The cast elbow housing of a welding robot has a window in its sloping front. Inside are a belt drive, a motor and cables, which must be kept from dust and spatter.

From the window's centre, on the machined face:
- the window measures 34 mm along the slope and 60 mm across it, with 7.5 mm corners;
- the flat face around it measures at least 60 x 90 mm;
- four M3 threads lie on a 47 x 75 mm rectangle;
- there is no pressure and no load apart from the arm's own motion.

The joint must keep out fine grinding dust and must open again for repair. We need 1,000 a year, in the colour of the housing.

A flat machined face needs only a flat lid, so this is a laser-cut plate of 2.5 mm DC01, tumbled and powder coated.

It measures 58 x 86 mm with 4 mm corners. That leaves a sealing land of 12 mm along the slope and 13 mm across it, and keeps the edge on the machined face. The four 3.4 mm holes lie at the corners, near the middle of that land, so the screws press where the seal is.

I seal it with liquid gasket. It fills the small unevenness of paint and milling, needs no cut gasket of its own, and can be parted with a blade. Button-head M3 screws keep the outside low.

The part in CadQuery (millimetres):

```python
"""Front cover."""

import cadquery as cq

CLEARANCE = {3: 3.4, 4: 4.5, 5: 5.5, 6: 6.6, 8: 9, 10: 11, 12: 14, 16: 18}
SHEET = 2.5
FRONT_COVER = (-29, 29, -43, 43, 4)

x0, x1, y0, y1, radius = FRONT_COVER

# It seats on liquid gasket
result = (
    cq.Workplane("XY")
    .box(x1 - x0, y1 - y0, SHEET, centered=(True, True, False))
    .edges("|Z")
    .fillet(radius)
    .faces(">Z")
    .workplane(origin=(0, 0, SHEET))
    .rarray(47, 75, 2, 2)
    .hole(CLEARANCE[3])
)
```
